Behind a robot's steel rear wall, two charging contacts must be held apart and clear of the metal at 24 V and 3 A. Datum: the lower contact's centre, on the wall's inner face.

- Contacts: 70 mm wide, 15 high, at heights 0 and 30. Their flat backs lie 4 mm inside the wall. Each has two M4 screws from behind at x ±19, in 6 mm metal sleeves.
- Wall openings clear the contacts by 1.5 mm. M4 studs on the wall: (±54, 15), with 5.5 mm flanges.
- A window, 104 x 23 x 2 mm, is bonded to the wall at height 61. A receiver board, 128 x 24 mm, sits behind it with M3 screws at (±59, 61).
- Chassis steel passes 9 mm below the datum; the shell's top is at 76.
- The dock may push back with 350 N.
- 300 a year, indoors.

Acetal insulates, machines cleanly and holds a thread, so one milled block, 132 x 82 x 12 mm, carries contacts and receiver board together.

Each contact lies in a seat 4 mm deep. The upper seat is 15.2 mm high, which keeps its contact square in the wall opening. A rib 14.8 mm wide stands between the two. The chassis below forces the block to end 8 mm under the lower contact's centre. A closed seat would leave a 0.4 mm lip there, so that seat runs out through the edge.

Sleeve holes are 6.2 mm. The screws then clamp on metal, and the plastic cannot creep and loosen them. Above the contacts a bay 106 mm wide is open at the top for the window and receivers; the posts beside it are tapped M3 for the board.

With 350 N at the middle between studs 108 mm apart, the moment is 9.5 N m. On 55 mm of height at 8 mm thick that is about 16 MPa.

The part in OpenSCAD (millimetres):

```openscad
// Contact insulator. Origin at the middle of its lower edge, on the face away from the wall; y up, z toward the wall.
//
// The brief's datum is at (0, 8, 12). Names that end in _Z are heights above the floor, where the datum is at 82.

$fn = 96;
eps = 0.01;

SIDES = [-1, 1];
EDGE_R = 3;
STUD_HOLE = 6;
WINDOW_Z = 143;
CONTACT_H = 15;
CONTACT_Z = [82, 112];
CONTACT_SUNK = 4;
CONTACT_PLAY = 0.2;
CONTACT_SCREW_Y = 19;
SLEEVE_HOLE = 6.2;
INSULATOR_W = 132;
INSULATOR_Z = 74;
INSULATOR_H = 82;
INSULATOR_T = 12;
INSULATOR_STUD_Y = 54;
INSULATOR_STUD_Z = 97;
DOCK_SCREW_Y = 59;
BAY_W = 106;  // room in the insulator for the infrared receivers
BAY_Z = 129;
BAY_R = 5;
BAY_MOUTH_R = 1;

// centred on x, with its lower edge on y = 0
module rounded_rectangle(w, h, r) {
    translate([0, h / 2])
        offset(r = r)
            square([w - 2 * r, h - 2 * r], center = true);
}

// rounds the corners where the bay opens through the upper edge
module bay_mouth() {
    w = BAY_W + 2 * BAY_MOUTH_R;
    difference() {
        translate([-w / 2, INSULATOR_H - BAY_MOUTH_R])
            square([w, BAY_MOUTH_R + eps]);
        for (sx = SIDES)
            translate([sx * w / 2, INSULATOR_H - BAY_MOUTH_R])
                circle(BAY_MOUTH_R);
    }
}

module insulator_outline() {
    difference() {
        rounded_rectangle(INSULATOR_W, INSULATOR_H, EDGE_R);
        translate([0, BAY_Z - INSULATOR_Z])
            rounded_rectangle(BAY_W, INSULATOR_H, BAY_R);
        bay_mouth();
    }
}

module hole(x, y, d) {
    translate([x, y, -eps])
        cylinder(d = d, h = INSULATOR_T + 2 * eps);
}

difference() {
    linear_extrude(INSULATOR_T)
        insulator_outline();

    // a seat for each contact
    translate([0, 0, INSULATOR_T - CONTACT_SUNK])
        linear_extrude(CONTACT_SUNK + eps) {
            for (z = CONTACT_Z)
                translate([0, z - INSULATOR_Z])
                    square([2 * INSULATOR_W, CONTACT_H + CONTACT_PLAY], center = true);
            // the lower seat is open at the lower edge
            square([2 * INSULATOR_W, CONTACT_H], center = true);
        }

    for (sx = SIDES) {
        for (z = CONTACT_Z)
            hole(sx * CONTACT_SCREW_Y, z - INSULATOR_Z, SLEEVE_HOLE);
        hole(sx * INSULATOR_STUD_Y, INSULATOR_STUD_Z - INSULATOR_Z, STUD_HOLE);
        hole(sx * DOCK_SCREW_Y, WINDOW_Z - INSULATOR_Z, 3);
    }
}
```
